A caulking gun moves its smooth 8 mm steel rod forward by friction, and this part does the gripping. It must slide freely along the rod when square, and lock when pushed off centre.

All heights are from the rod's axis. A 5.8 mm pin pushes the rear face forward, between 15.8 and 17.7 mm below the axis during the stroke. At rest the rear face lies on a stop 8 to 13 mm above the axis. A 12 mm coil spring round the rod presses the front face with 18 to 60 N. Below -9.5 mm the part runs between two trigger ears 10.5 mm apart.

Thrust on the rod is 490 N, and friction may be as low as 0.15. Room: 17 mm above the axis, 23 mm below, 7.5 mm along the rod. Yearly need: 200,000.

A tilted plate locks when friction exceeds its biting length divided by twice the push offset. With 0.15 and 15.8 mm, the biting length must stay under 4.7 mm. The plate is 6 mm thick for stiffness, so I relieve the hole from the rear to 10 mm and leave a land of 3.2 mm. With an 8.2 mm hole it bites over 3.7 mm, at a lean of 3.3 degrees, and locks from a friction of 0.12.

With the spring's 60 N added to the thrust, the edges press on the rod with up to 550 × 17.7 / 3.7 = 2.6 kN. I therefore use C45, hardened and zinc plated. It is pierced small, blanked and tumbled before the hole is drilled to size, so that the biting edges stay sharp.

The body is 21.4 mm wide round the hole. The tongue narrows to 9 mm, which clears each ear by 0.75 mm, and ends 21 mm below the axis, past the pin's lowest point of contact.

The model, in CadQuery:

```python
"""Drive plate."""

from math import radians, tan
import cadquery as cq

PLATE_T = 6
PLATE_SIDE = [(5, 13.5, 3), (10.7, 6.5, 3), (10.7, -5.7, 3), (4.5, -8.9, 2), (4.5, -21, 3)]
PLATE_HOLE, PLATE_LAND, RELIEF_D, DRILL_POINT = 8.2, 3.2, 10, 118
RELIEF_CONE = (RELIEF_D - PLATE_HOLE) / 2 / tan(radians(DRILL_POINT / 2))


def both_sides(corners):
    return [*corners, *[(-x, y, radius) for x, y, radius in reversed(corners)]]


corners = both_sides(PLATE_SIDE)
plate = cq.Workplane("XY").polyline([c[:2] for c in corners]).close().extrude(PLATE_T)
for x, y, radius in corners:
    corner = cq.selectors.NearestToPointSelector((x, y, PLATE_T / 2))
    plate = plate.edges("|Z").edges(corner).fillet(radius)

# Stepped bore: land, drill-point cone, relief
bore = (
    cq.Workplane("XZ")
    .polyline([
        (0, 0),
        (PLATE_HOLE / 2, 0),
        (PLATE_HOLE / 2, PLATE_LAND),
        (RELIEF_D / 2, PLATE_LAND + RELIEF_CONE),
        (RELIEF_D / 2, PLATE_T),
        (0, PLATE_T),
    ])
    .close()
    .revolve(360, (0, 0, 0), (0, 1, 0))
)

result = plate.cut(bore)
```
